This cover closes the front of a three-pole 80 A, 415 V breaker over live parts and arc gas; 100,000 a year. From the breaker's centre, x toward the load end and heights from the panel, it meets the base at 52.5 mm (43.5 at x -38 to -20, 57 at x -9 to 54), with screws at (-45, ±15) and (60, ±15), seats M4 panel screws with 7 mm heads at (±53.5, ±15), passes 6 mm keys to terminals at x ±61.5, y 0 and ±30, and clears 46 mm high poles, a 74.4 mm high trip unit and a central mechanism 37.2 mm wide. Its front enters a door opening 84x92 mm, 82 mm up, carries a test button at (23, 0) and a windowed dial at (33.5, -19.5), and holds two 55x14x25 mm add-ons under a lid screwed at (-50.5, ±30).

With 415 V and arc gas underneath, the cover is compression moulded in BMC, which insulates and does not melt. It lands on the base's rim alone: at least 0.3 mm above the poles and trip unit keeps them from holding the joint open.

Each add-on pocket is 28.5 mm deep and at least 62 x 16 mm. Its floor and inner wall, about 2.5 mm thick, part it from the pole and the mechanism, apart from a 12 mm wide opening in the wall.

The terminal holes are 10.4 mm across, which passes a 6 mm key but not a 12 mm finger. The panel screws' 8 mm wells take their 7 mm heads and end 62 mm up, so these screws also clamp cover and base together. The block with the dial rises to 86 mm and ends at x 40.5, inside the door opening; beyond it the front drops to 81.5 mm and stays behind the door.

The model, in CadQuery:

```python
"""Middle cover."""

import math
import cadquery as cq

V = cq.Vector  # a point of the side view, (x, z)
BOTH = (-1, 1)
DRAFT = 0.5
SLOPE = math.tan(math.radians(DRAFT))
LENGTH, WIDTH, HEIGHT, PITCH = 140, 90, 86, 30
POLES, GAPS = (-PITCH, 0, PITCH), (-PITCH / 2, PITCH / 2)
SEAM, SEAM_HIGH, TONGUE, SHOULDER, STEP = 52.5, 57, 43.5, 77.5, 81.5
RAISED, CHANNEL, CHANNEL_DEPTH = (-9.2, 54.6), (-38.2, -20.2), 1.6
BEVEL_X, BEVEL_Z, STEP_X, NOSE_X, BLOCK_X = 62, 75.7, 55, 40.5, 27
NOTCH_X, NOTCH_Y = 49.2, (19.3, 23)
KEYHOLE_X, KEYHOLE_D, KEYHOLE_W, CORNER_Y = 66.3, 3.6, 1.8, 42.8
MOUNT_X, MOUNT_D, MOUNT_WELL, MOUNT_SEAT = 53.5, 4.5, 8, 62  # M4 socket or cheese head screws (7 across) on 107 x 30
ACCESS_D, PILOT_D = 10.4, 2.5
SHIELD_HOLES = [(a * 60, b * 41.5) for a in BOTH for b in BOTH] + [(51.5, s * 25) for s in BOTH]
LID_SCREWS = [(-50.5, s * PITCH) for s in BOTH]
SPIGOT_D = 5.8
SPIGOT_H = 0.8
CASE_SCREW_X, CASE_SEAT = (-45, 60), 72
CEILING = 74.8
ROOM_Y = 41.7
BAY = 20
HEADROOM = 0.4
WELL_Y, SKIRT_ROOF, BRIDGE_Z, CATCH_Y, CATCH_Z = 20, 75, 74.5, (7, 11), 68  # mechanism well, button bridge, snap legs
STEM_X = 23
BRIDGE_Y = 6
DIAL = (33.5, -19.5)
DIAL_D = 7.8
DIAL_SEAT = 83
DIAL_ROOF = 78.5
LUG_H = 1.4
WINDOW_X, WINDOW_Y, WINDOW_Z = 38.7, 37.5, 84.8
PLUGS, PLUG_Z = [(29.2, 34.4, 31.6, 35.4), (28.8, 37.4, -37.3, -34.5)], 76.3  # pockets for the window's legs
TERMINAL_X = 61.5
AXLE = V(-13.5, 24.5)
SHELL_X = 34.5
SHELL_Z = 21.5
PORT_TOP = 18
NOZZLE_L = 3
TRIP_X = AXLE.x + SHELL_X + 0.1
BAR = V(41.7, 72)


def rect(x0, x1, y0, y1, radius=0):
    face = cq.Sketch().push([((x0 + x1) / 2, (y0 + y1) / 2)]).rect(abs(x1 - x0), abs(y1 - y0)).reset()
    return face.vertices().fillet(radius).reset() if radius else face


def band(x0, x1, y, width, radius=0):
    return rect(x0, x1, y - width / 2, y + width / 2, radius)


def discs(d, *centres):
    return cq.Sketch().push(centres).circle(d / 2).reset()


def prism(sketch, start, end, draft=DRAFT):
    """The sketch drawn out along z; it narrows from start to end."""
    return cq.Workplane("XY", origin=(0, 0, start)).placeSketch(sketch).extrude(end - start, taper=draft)


def slab(*corners):
    """A side view drawn out across the whole width."""
    return cq.Workplane("XZ").polyline(corners).close().extrude(LENGTH, both=True)


def seam(beyond):
    """All that lies between the stepped seam and a level."""
    (a, b), (c, d) = CHANNEL, RAISED
    return slab((-LENGTH, SEAM), (a, SEAM), (a + 0.2, TONGUE), (b - 0.2, TONGUE), (b, SEAM), (c, SEAM), (c + 0.6, SEAM_HIGH),
                (d - 0.6, SEAM_HIGH), (d, SEAM), (LENGTH, SEAM), (LENGTH, beyond), (-LENGTH, beyond))


def case_block(start, end):
    """One side of the seam, with the wire channels and the grooves for phase barriers."""
    grow, (a, b), side = abs(SEAM - start) * SLOPE, CHANNEL, WIDTH / 2
    shrink = abs(SEAM - end) * SLOPE
    block = prism(band(-LENGTH / 2 - grow, LENGTH / 2 + grow, 0, WIDTH + 2 * grow), start, end)
    bed = side - CHANNEL_DEPTH - shrink
    corners = [(a - 1.1, side + 1), (a + 2, bed), (b - 2, bed), (b + 1.1, side + 1)]
    channel = prism(cq.Sketch().polygon(corners + corners[:1]).vertices("<Y").fillet(1).reset(), end, start)
    block = block.cut(channel).cut(channel.mirror("XZ"))
    for s in BOTH:
        block = block.cut(prism(discs(KEYHOLE_D + 2 * shrink, *[(s * KEYHOLE_X, y) for y in (*GAPS, side - 1.2, 1.2 - side)]), end, start))
        for y in GAPS:
            block = block.cut(prism(band(s * KEYHOLE_X, s * 72, y, KEYHOLE_W + 2 * shrink), end, start))
        for t in BOTH:
            block = block.cut(prism(rect(s * (KEYHOLE_X - 0.8), s * 72, t * (CORNER_Y - shrink), t * (side + 2)), end, start))
    return block.intersect(seam(2 * end - SEAM))


def cover_rooms():
    """What the core forms: the mechanism well, the trip unit's room and six terminal bays."""
    rooms = [prism(band(-41, 20.3, 0, 2 * (WELL_Y + 0.3)), TONGUE, SHOULDER)]
    rooms += [prism(rect(-41, BLOCK_X + 0.3, s * BRIDGE_Y, s * (WELL_Y + 0.3)), TONGUE, SHOULDER) for s in BOTH]
    rooms += [prism(band(18, 24, 0, 14), TONGUE, BAR.y), prism(band(-51, -39, 0, 19.6), TONGUE, SKIRT_ROOF)]
    rooms += [prism(band(TRIP_X - 0.3, 35, 0, 2 * ROOM_Y), TONGUE, BAR.y), prism(band(BLOCK_X + 2.2, 48.2, 0, 2 * ROOM_Y), TONGUE, CEILING)]
    for y in POLES:
        rooms += [prism(band(-67.9, -54.3, y, BAY - 1), TONGUE, CEILING - 1), prism(band(46, 67.9, y, BAY - 1), TONGUE, CEILING)]
    for y0, y1 in ((-32.5, -15), (-11, 11), (15, 29)):
        rooms.append(prism(rect(BLOCK_X + 3, 46.5, y0, y1, 1), CEILING, DIAL_ROOF))
    for _, x, y0, y1 in PLUGS:  # the window's barbs catch under these roofs
        rooms.append(prism(rect(x - 0.3, 46.5, y0, y1), CEILING, DIAL_ROOF))
    rooms.append(prism(rect(DIAL[0] - 5.2, DIAL[0] + 5.2, -32.3, DIAL[1] + 5.2, 4), BAR.y, DIAL_ROOF))  # the clip's way in
    return rooms


def accessory_room(s):
    """A pocket, and the window through which a switch's feeler reaches the isolation link."""
    faces = rect(-45, 18.3, s * (WELL_Y + 2.5), s * 39, 2), rect(-4, 8, s * (WELL_Y - 1), s * (WELL_Y + 4))
    return [prism(face, SHOULDER, AXLE.y + SHELL_Z + 3) for face in faces]


def step_notch():
    inner, outer = NOTCH_Y
    x, y = 2 * STEP_X - NOTCH_X, 2 * outer - inner
    return cq.Sketch().polygon([(NOTCH_X, -inner), (x, -y), (x, y), (NOTCH_X, inner), (NOTCH_X, -inner)])


top, (a, b), (dial_x, dial_y) = AXLE.y + SHELL_Z + HEADROOM, CHANNEL, DIAL
far, low = LENGTH - BEVEL_X, 2 * BEVEL_Z - SHOULDER
cover = (
    case_block(TONGUE, HEIGHT)
    .intersect(slab((-far, 0), (-far, low), (-BEVEL_X, SHOULDER), (BLOCK_X, SHOULDER), (BLOCK_X + 0.1, HEIGHT), (NOSE_X - 1, HEIGHT),
                    (NOSE_X, HEIGHT - 1), (NOSE_X + 0.1, STEP), (STEP_X, STEP), (STEP_X + 0.1, SHOULDER), (BEVEL_X, SHOULDER),
                    (far, low), (far, 0)))
    .cut(prism(step_notch(), STEP, SHOULDER))
    .cut(prism(band(a - 1, b + 1, 0, 2 * ROOM_Y - 1), TONGUE, SEAM))
)
for s in BOTH:  # accessory pockets, which lap the seam
    cover = cover.union(prism(rect(-47.8, TRIP_X, s * (WELL_Y - 0.5), s * (ROOM_Y - 0.2)), SEAM_HIGH, top))
    for room in accessory_room(s):
        cover = cover.cut(room)
    cover = cover.cut(prism(discs(3.2, (STEM_X, s * PITCH)), SHOULDER, BAR.y, draft=0))  # a release's plunger reaches the trip bar here
    cover = cover.cut(prism(rect(-42, 15.3, s * 30, s * 41.2, 1), SHOULDER, SEAM_HIGH + 3))
    outlet = (
        cq.Workplane("YZ", origin=(a, 0, 0))
        .polyline([(s * 40, 76.3), (s * 43.4, 76.3), (s * 46, 74.6), (s * 46, HEIGHT), (s * 40, HEIGHT)])
        .close()
        .extrude(b - a)
    )
    cover = cover.cut(outlet)  # wire outlet
for y in POLES:  # walls that shut the line bays
    cover = cover.union(prism(band(-54.1, AXLE.x - SHELL_X - NOZZLE_L - 0.2, y, BAY - 0.5), SEAM, AXLE.y + PORT_TOP + 0.8))
for room in cover_rooms():
    cover = cover.cut(room)
cover = cover.cut(prism(band(-46.5, -39, 0, 19), SHOULDER, SKIRT_ROOF))  # room for the handle's skirt
cover = cover.cut(prism(band(19, BLOCK_X, 0, 14), SHOULDER, BRIDGE_Z))
for s in BOTH:
    cover = cover.union(prism(rect(BLOCK_X + 0.1, BLOCK_X + 2.4, s * CATCH_Y[0], s * CATCH_Y[1]), BAR.y, CATCH_Z))

# Holes in the front
mounts = [(s * MOUNT_X, y) for s in BOTH for y in GAPS]
screws = [(x, y) for x in CASE_SCREW_X for y in GAPS]
cover = (
    cover.cut(prism(discs(ACCESS_D, *[(s * TERMINAL_X, y) for s in BOTH for y in POLES]), SHOULDER, CEILING - 1))
    .cut(prism(discs(MOUNT_WELL, *mounts), SHOULDER, MOUNT_SEAT))
    .cut(prism(discs(MOUNT_D + 0.2, *mounts), MOUNT_SEAT, SEAM))
    .cut(prism(discs(6.5, *screws), SHOULDER, CASE_SEAT))
    .cut(prism(discs(3.7, *screws), CASE_SEAT, SEAM))
    .cut(prism(discs(PILOT_D, *LID_SCREWS), SHOULDER, SHOULDER - 9.5, draft=0))
    .cut(prism(discs(SPIGOT_D + 0.3, *LID_SCREWS), SHOULDER, SHOULDER - SPIGOT_H))
    .cut(prism(discs(3.2, (STEM_X, 0)), BRIDGE_Z, BAR.y, draft=0))
    .cut(prism(discs(PILOT_D, *SHIELD_HOLES[:4]), SHOULDER, SHOULDER - 1.5))
    .cut(prism(discs(PILOT_D, *SHIELD_HOLES[4:]), STEP, STEP - 5))
)

# Recess of the dial window, with nail notches, ticks and the dial's stops
cover = cover.cut(prism(band(BLOCK_X - 1, WINDOW_X, 0, 2 * WINDOW_Y), HEIGHT, WINDOW_Z))
for y, width in ((0, 8.5), (33.5, 3)):
    cover = cover.cut(prism(band(WINDOW_X - 1, WINDOW_X + 0.7, y, width), HEIGHT, WINDOW_Z))
for plug in PLUGS:
    cover = cover.cut(prism(rect(*plug), WINDOW_Z, PLUG_Z))
cover = cover.cut(prism(discs(DIAL_D + 0.3, DIAL), WINDOW_Z, DIAL_SEAT))
cover = cover.cut(prism(discs(5.2, DIAL), DIAL_SEAT, DIAL_ROOF, draft=0))
stop_z = DIAL_SEAT - LUG_H - 0.2
stops = prism(discs(DIAL_D + 0.1, DIAL), DIAL_SEAT, stop_z, draft=0).intersect(
    prism(band(dial_x - 5, dial_x + 0.7, dial_y, 10), DIAL_SEAT, stop_z, draft=0)
)
cover = cover.cut(stops)
for tick in (band(dial_x - 0.3, dial_x + 0.3, dial_y, 11), band(dial_x - 5.5, dial_x, dial_y, 0.6)):
    cover = cover.cut(prism(tick, WINDOW_Z, WINDOW_Z - 0.3))

result = cover
```
